Light from 190 to 1100 nm must leave and enter two splash tubs in a spectrophotometer, and liquid must not. Each tub has two openings, so we need four of these per instrument, 12,000 a year.

Every opening is a 13.6 mm round hole. On the outside of the wall it widens to a 16.3 mm seat, about 0.9 mm deep, into which the part is bonded. The beam crosses at right angles. At the tightest place a lens stands 2.4 mm from the seat's floor.

Expect splashes of water, ethanol and dilute acids, and a thumb pressing with 10 N when a tub is rinsed.

The short end of the range settles the material. Ordinary glass absorbs far above 190 nm, and clear plastics do too, so this is fused silica. It also shrugs off the liquids.

A plain disc is enough, cut from polished sheet. At 16 mm across it has 0.15 mm of play in the seat for an elastic bond, and it overlaps the hole by 1.2 mm all round.

The thickness is 1 mm. A 10 N thumb spread over the opening gives about 4 MPa, against roughly 50 MPa for fused silica, so a thicker disc would gain nothing. It stands about 0.1 mm out of the seat and leaves 1.4 mm to the lens. The faces are flat and parallel and the beam meets them squarely, so the disc does not steer it.

The model, in FreeCAD:

```python
"""Window."""

import FreeCAD as App
import Part
from FreeCAD import Vector

WINDOW_D = 16
WINDOW_T = 1

result = Part.makeCylinder(WINDOW_D / 2, WINDOW_T)
Part.show(result)
```
